- Cross rail at mid height in a blow moulder's frame, one at the front and one at the rear. The removable roof stands on it.
- It lies between two side rails, 100 mm square, whose inner faces are 2,300 mm apart. The joints are permanent, and all tops are level.
- Three roof feet rest on its top. Each is a 20 mm plate with one M16 thread on the rail's middle line, at 35, 1,065 and 2,265 mm from the left end.
- The feet cover the top, so the screws must go in from below.
- The rear rail also carries a deck on its front face and a canopy on its back face.
- Worst load, on the rear rail, taken at mid span: 1 kN from the roof's middle post, 2.2 kN from a jammed nozzle on its cam, and 0.8 kN for deck and canopy.
- 40 a year, in a damp hall.

The screws set the shape here. They have to enter from below, yet clamp only the top wall, or tightening would crush the tube. So each hole is stepped: 26 mm through the lower wall, which lets the head pass, and 17.5 mm through the upper wall, where it bears. A 20 mm long screw then leaves 16 mm in the foot's thread.

The rail is 100 × 100 × 4 mm square tube in S235, level with the side rails, sawn to 2,300 mm and drilled at 35, 1,065 and 2,265 mm.

Treated as simply supported, it sees 4,000 N × 2,300 mm / 4 = 2.3 kN m. With the middle holes taken out, the modulus is about 37,000 mm³, so the stress is 62 MPa. That is well inside S235, and the rail sags about 2 mm.

CAD program (build123d, mm):

```python
"""Mid rail, standing on its left end at z = 0; its top faces -x, and the screws enter from +x."""

import math
from collections import namedtuple
from build123d import *

UP = (0, 0, 1)
IN = (-1, 0, 0)
LOW = (Align.CENTER, Align.CENTER, Align.MIN)
CUT = Mode.SUBTRACT
Metric = namedtuple("Metric", "pitch clear head socket counterbore")
METRIC = {4: Metric(0.7, 4.5, 7, 3, 8), 5: Metric(0.8, 5.5, 8.5, 4, 10), 6: Metric(1, 6.6, 10, 5, 11), 8: Metric(1.25, 9, 13, 6, 15),
          10: Metric(1.5, 11, 16, 8, 18), 12: Metric(1.75, 13.5, 18, 10, 20), 16: Metric(2, 17.5, 24, 14, 26), 20: Metric(2.5, 22, 30, 17, 33)}
HALF_WIDTH = 1250
FRONT = -1380
ROOF_BACK = 1320
TUBE = 100
TUBE_WALL = 4
POST_X = HALF_WIDTH - TUBE / 2
SPAN = 2 * (HALF_WIDTH - TUBE)
FRONT_Y = FRONT + TUBE / 2
MIDDLE_Y = (FRONT + ROOF_BACK) / 2
ROOF_Y = ROOF_BACK - TUBE / 2
POST_BOLT = 85


def polar(r, angle, *z):
    return (r * math.cos(math.radians(angle)), r * math.sin(math.radians(angle)), *z)


def grid(xs, ys, zs):
    return [(x, y, z) for x in xs for y in ys for z in zs]


def both(v, middle=0):
    return middle - v, middle + v


Holes = namedtuple("Holes", "kind d depth way points through pitch sink_d sink", defaults=(True, 0, 0, 0))


def clear(m, depth, way, points, sink=0):
    return Holes("drill", METRIC[m].clear, depth, way, points, sink_d=METRIC[m].counterbore if sink else 0, sink=sink)


def drill(table):
    for h in table:
        with Locations(*[Plane(origin=p, z_dir=h.way) for p in h.points]):
            Cylinder(h.d / 2, h.depth, align=LOW, mode=CUT)
            if h.kind == "tap" and not h.through:
                Cylinder((h.d - h.pitch) / 2, h.depth + 2 * h.pitch, align=LOW, mode=CUT)
            if h.sink:
                Cylinder(h.sink_d / 2, h.sink, align=LOW, mode=CUT)
            elif h.sink_d:
                Cone(h.sink_d / 2, h.d / 2, (h.sink_d - h.d) / 2, align=LOW, mode=CUT)


def outline(points, radius=0, plane=Plane.XY):
    with BuildSketch(plane, mode=Mode.PRIVATE) as sketch:
        Polygon(*points, align=None)
        if radius:
            fillet(sketch.vertices(), radius)
    return sketch.sketch


def layer(points, z0, z1, radius=0, mode=Mode.ADD):
    extrude(outline(points, radius, Plane.XY.offset(z0)), z1 - z0, dir=UP, mode=mode)


def corners(xs, ys):
    return [(xs[0], ys[0]), (xs[1], ys[0]), (xs[1], ys[1]), (xs[0], ys[1])]


def box_tube(length, w=TUBE, h=TUBE, wall=TUBE_WALL):
    """Hollow section standing on z = 0; its corners have a radius of two walls."""
    layer(corners(both(w / 2), both(h / 2)), 0, length, 2 * wall)
    layer(corners(both(w / 2 - wall), both(h / 2 - wall)), 0, length, wall, CUT)


def frame_tube(length, holes=(), **section):
    with BuildPart() as tube:
        box_tube(length, **section)
        drill(holes)
    return tube.part


def rail_bolts(way, points):
    """The heads pass the near wall and bear on the far one."""
    return clear(16, TUBE, way, points, sink=TUBE - TUBE_WALL)


UPPER_POSTS = [(-POST_X, FRONT_Y, 0), (0, FRONT_Y, 180), (POST_X, FRONT_Y, 180), (-POST_X, ROOF_Y, 0), (0, ROOF_Y, 180), (POST_X, ROOF_Y, 180),
               (-POST_X, MIDDLE_Y, -90), (POST_X, MIDDLE_Y, -90)]  # x, y, the way that the foot points
MID_RAIL_BOLTS = rail_bolts(IN, grid([TUBE / 2], [0], [SPAN / 2 + x + polar(POST_BOLT, a)[0] for x, _, a in UPPER_POSTS[:3]]))

result = frame_tube(SPAN, [MID_RAIL_BOLTS])
```
